This shaft takes the torque of a wheel drive's last gear and hands it to a plug-in half shaft. Positions are in mm along its axis, from the gear case's outer back face.

- Ball bearings: 40 x 80 x 18 from 6 to 24, and 45 x 75 x 16 from 104 to 120.
- The gear has a 50 bore and is 40 wide, from 58 to 98. It is pressed on and also has a 14 x 9 x 36 key.
- A 45 x 62 x 8 lip seal runs from 125 to 133.
- The half shaft enters at 134, with a 6 x 23 x 28 spline, and ends at 84.9. Its 1.6 mm snap ring, 24.6 across and centred at 92.9, must hold it in, yet let it be levered out.
- Peak torque is 1,157 N m, in both directions.
- 300 a year.

Gear and front bearing both go on from the half shaft's end, so the diameters fall that way: a 58 mm collar stops the gear, then come a 50 mm seat and a 45 mm seat. The 45 mm length also serves as the seal's track. Behind the collar, a 48 mm shoulder locates the 40 mm bearing.

The spline is 43 mm deep, in a blind hole of 55 mm. It is slotted, so a 6 mm wide groove behind it lets the tool run out. A 45 degree ramp leads from the groove back into the bore: the snap ring rests on it, and closes when the half shaft is levered out.

The smallest section under the full torque is the 45 mm seat over the 28 mm spline. At 1,157 N m it sees about 76 MPa in shear. The end narrows to 41.5 mm for the seal, but the spline has handed over part of the torque before it; even all of it would make only about 104 MPa there.

The shaft is turned from 16MnCr5 bar, keyseated and slotted while soft, then case-hardened for the spline and the seal's lip. The seats and the track are ground last.

The seal's lip has to slide over the half shaft's end. A 0.5 mm chamfer at 45 degrees would leave that end 44 mm across, 2.5 mm too wide, and its edge could turn or cut the lip. So the end has a chamfer of 20 degrees to the axis, from 45 down to 41.5 mm over a length of 4.8 mm; it starts at 129.2, clear of the lip at about 127.

CAD program (build123d, mm):

```python
"""Output shaft."""

import math
from build123d import *

SPLINE = (23, 28, 6)
SPLINE_PLAY = (0.1, 0.3, 0.08)
HALF = 67
BOSS_H = 24
FINAL_Z = (58, 98)
COVER_SEAT_Z = 104
FINAL_PRESS = 0.08
RING_PRESS = 0.012
FINAL_SEAT = 50
FINAL_KEY = (14, 9, 36, 5.5)


def sin(degrees):
    return math.sin(math.radians(degrees))


def cos(degrees):
    return math.cos(math.radians(degrees))


X = Vector(1, 0, 0)
Z = Vector(0, 0, 1)
ABOVE = (Align.CENTER, Align.CENTER, Align.MIN)
BELOW = (Align.CENTER, Align.CENTER, Align.MAX)


def spot(point, z, x=None):
    """A place at a point, with its z (and its x) along the given directions."""
    return Plane(point, x_dir=x, z_dir=z).location


def outline(points, plane=Plane.XY, radii=None):
    """A closed outline on a plane; radii: {index of a corner: its radius}."""
    with BuildSketch(plane) as sketch:
        with BuildLine():
            Polyline(*points, close=True)
        make_face()
        for k, radius in (radii or {}).items():
            fillet(sketch.vertices().sort_by_distance((*points[k], 0))[0], radius)
    return sketch.sketch


def turned(profile, radii=None):
    """A body turned about z from (radius, z) points."""
    revolve(outline(profile, Plane.XZ, radii), Axis.Z)


def steps(*rounds, lead=0.5):
    """The profile of a shaft from (diameter, from, to) steps, with a lead-in at both ends."""
    points = [p for d, a, b in rounds for p in ((d / 2, a), (d / 2, b))]
    (r0, z0), (r1, z1) = points[0], points[-1]
    return [(0, z0), (r0 - lead, z0), (r0, z0 + lead), *points[1:-1], (r1, z1 - lead), (r1 - lead, z1), (0, z1)]


def spline_points(size, shaft=False):
    """The outline of a straight-sided spline; a shaft's has the play taken off."""
    inner, outer, w = (s - play * shaft for s, play in zip(size, SPLINE_PLAY))
    feet_at, tips_at = (math.sqrt(d**2 - w**2) / 2 for d in (inner, outer))
    tooth = [(feet_at, -w / 2), (tips_at, -w / 2), (tips_at, w / 2), (feet_at, w / 2)]
    return [(x * cos(a) - y * sin(a), x * sin(a) + y * cos(a)) for a in range(0, 360, 60) for x, y in tooth]


OUTPUT_STEPS = [(40 + RING_PRESS, BOSS_H - 18, BOSS_H), (48, BOSS_H, 50), (58, 50, FINAL_Z[0]), (FINAL_SEAT + FINAL_PRESS, FINAL_Z[0], COVER_SEAT_Z), (45 + RING_PRESS, COVER_SEAT_Z, 2 * HALF)]
OUTPUT_SOCKET = (43, 55)
SEAL_LEAD = (41.5, 4.8)  # diameter at the end, and length: 20 degrees to the axis, so that the seal's lip slides on unhurt
RUN_OUT, MOUTH_LEAD = 6, 1  # the splines are slotted into a groove of this width, 1 over their outer diameter
RELEASE = (SPLINE[1] + 1 - SPLINE[0]) / 2  # a 45 degree ramp behind the output's spline shuts the snap ring when the half shaft is levered out


def spline_socket(size, top, depths):
    extrude(outline(spline_points(size), Plane.XY.offset(top)), amount=depths[0], dir=-Z, mode=Mode.SUBTRACT)
    with Locations((0, 0, top)):
        Cylinder(size[0] / 2, depths[1], align=BELOW, mode=Mode.SUBTRACT)


def blind_spline(size, top, depths):
    """A socket with a lead-in, and a groove for the tool and its chips behind the spline."""
    spline_socket(size, top, depths)
    with Locations((0, 0, top)):
        Cone(size[0] / 2, size[0] / 2 + MOUTH_LEAD, MOUTH_LEAD, align=BELOW, mode=Mode.SUBTRACT)
    with Locations((0, 0, top - depths[0])):
        Cylinder((size[1] + 1) / 2, RUN_OUT, align=BELOW, mode=Mode.SUBTRACT)


def key_place(key, seat, z):
    return spot((seat / 2 - key[3], 0, sum(z) / 2), X, Z)


def keyseat(key, seat, z):
    with BuildSketch(Plane(key_place(key, seat, z))) as slot:
        SlotOverall(key[2], key[0])
    extrude(slot.sketch, amount=key[1], mode=Mode.SUBTRACT)


with BuildPart() as shaft:
    profile = steps(*OUTPUT_STEPS)[:-3]  # the seal's lead-in takes the place of the small one at this end
    turned([*profile, (OUTPUT_STEPS[-1][0] / 2, 2 * HALF - SEAL_LEAD[1]), (SEAL_LEAD[0] / 2, 2 * HALF), (0, 2 * HALF)])
    keyseat(FINAL_KEY, FINAL_SEAT, FINAL_Z)
    blind_spline(SPLINE, 2 * HALF, OUTPUT_SOCKET)
    with Locations((0, 0, 2 * HALF - OUTPUT_SOCKET[0])):
        Cone(SPLINE[0] / 2 + RELEASE, SPLINE[0] / 2, RELEASE, align=ABOVE, mode=Mode.SUBTRACT)

result = shaft.part
```
